Fingers must be kept off a shaft that moves inside a valve's four-legged frame, by leaving no opening over 10 mm, yet leaks have to stay visible. The frame is 98 mm across its legs, which stand at 45°, 135°, 225° and 315°; its windows begin at the top of a 150 mm flange and end 117 mm higher, and the legs at 135° and 315° have M4 threads 21 and 95 mm above that flange. A 104 mm actuator sits on top and stays there, so the part has to go on and off from the side; the hall is hosed down, and we need 1,800 a year.

A closed ring can't pass the flange or the actuator, so I use a slit band that springs open. It is laser cut from 0.6 mm strip and rolled to a 98.2 mm bore.

To pass the 98 mm frame, the band has to open from a radius of 49 to about 67 mm. Even if it bent evenly, that would take 193,000 × 0.3 × (1/49.4 - 1/67) = 310 N/mm². Soft stainless sheet would stay bent, so it is of 301 spring strip, which also stands the wet.

The band is 102 mm high. Set 7 mm above the flange, it leaves 8 mm under the top of the windows. Both slots are too narrow for a finger, and leaks show through them.

The 2 mm slit stands at 45°, in front of a leg, so it opens no way inside. Four 4.5 mm holes take the screws at the two neighbouring legs.

CAD program (FreeCAD, mm):

```python
"""Guard. z = 0 is its lower edge, 7 mm above the flange's top; GUARD_Z and GUARD_SCREW_ZS count from 272 mm below the flange's top."""

from math import cos, radians, sin

import FreeCAD as App
import Part
from FreeCAD import Vector

RUN = 0.2
M4_CLEAR = 4.5
YOKE_D = 98
GUARD_BORE, GUARD_T, GUARD_Z, GUARD_H = YOKE_D + RUN, 0.6, 279, 102
GUARD_SLIT, GUARD_SLIT_ANGLE = 2, 45
GUARD_SCREW_ANGLES, GUARD_SCREW_ZS = (135, 315), (293, 367)


def polar(r, angle, z=0):
    return Vector(r * cos(radians(angle)), r * sin(radians(angle)), z)


# It springs open at its slit, and goes on and off from the side
ring = Part.makeCylinder(GUARD_BORE / 2 + GUARD_T, GUARD_H).cut(Part.makeCylinder(GUARD_BORE / 2, GUARD_H))
slit = Part.makeBox(4 * GUARD_T, GUARD_SLIT, GUARD_H, Vector(YOKE_D / 2 - 2 * GUARD_T, -GUARD_SLIT / 2, 0))
part = ring.cut(slit).rotated(Vector(0, 0, 0), Vector(0, 0, 1), GUARD_SLIT_ANGLE)

holes = [
    Part.makeCylinder(M4_CLEAR / 2, 4 * GUARD_T, polar(YOKE_D / 2 - 2 * GUARD_T, a, z - GUARD_Z), polar(1, a))
    for a in GUARD_SCREW_ANGLES
    for z in GUARD_SCREW_ZS
]

result = part.cut(holes)
Part.show(result)
```
